Two 696 bearings (6 x 15 x 5) carry a small pump shaft. A ring between their outer races, 13 inside and 6.5 long, holds those apart. We need its partner for the inner races.

The inner races measure 8.9 outside; their seals begin just beyond. The shaft's journal is 5.99. A screw in the shaft's lower end clamps both inner races against your part, and that must not load the balls. The bearings, the outer ring and your part go into the housing first, from below; the shaft is pushed through last, when nobody can reach in to line anything up.

It turns with the shaft at up to 180 rpm, dry and enclosed. 80 a year.

Length decides whether the balls run free: the part is faced to the same 6.5 as the outer ring, so clamping the inner races puts no side load on the balls.

The ends are 8 across for the first 1 mm, inside the race's 8.9, so they touch neither seal. The bore is 6.1, which slips over the 5.99 journal.

A plain tube of 8 could drop 2.5 off centre in the 13 mm ring and block the shaft. So the middle swells to 12.4. It can then lie at most 0.3 off centre in the ring. With square edges that could still stop the shaft: the bore has only 0.055 of room all round the journal, so the shaft could land on the end face. Both ends of the bore therefore have a chamfer of 0.4 x 45°. The entering shaft nudges the part into line, and 0.55 of each end's wall is left to bear on the race. Once on the shaft, the belly still clears the still outer ring by at least 0.2.

It is turned from 303 stainless bar, which cuts cleanly and doesn't rust.

The part in FreeCAD (millimetres):

```python
"""Bearing spacer. Between the inner rings; its belly centres it in the outer spacer until the shaft is in."""

import FreeCAD as App
import Part
from FreeCAD import Vector

PUMP_SEAT = 16.5
BEARING_W, BEARINGS = 5, {625: (5, 8.5, 16), 696: (6, 8.9, 15)}  # bore, inner ring, outside
SPACER_L, SPACER_BORE = PUMP_SEAT - 2 * BEARING_W, 13  # both spacers are faced to one length, so that neither press nor screws load the balls
LEAD_IN = 0.4  # at both ends of the bore; the entering shaft nudges the spacer into line


def turned(*outline):
    """A body of revolution about z from (radius, z) corners."""
    points = [Vector(r, 0, z) for r, z in outline]
    section = Part.Face(Part.makePolygon(points + points[:1]))
    return section.revolve(Vector(0, 0, 0), Vector(0, 0, 1), 360)


hole, end, belly = (BEARINGS[696][0] + 0.1) / 2, 4, SPACER_BORE / 2 - 0.3
spacer = turned((hole, LEAD_IN), (hole + LEAD_IN, 0), (end, 0), (end, 1), (belly, 1), (belly, SPACER_L - 1), (end, SPACER_L - 1), (end, SPACER_L),
                (hole + LEAD_IN, SPACER_L), (hole, SPACER_L - LEAD_IN))

result = spacer
Part.show(result)
```
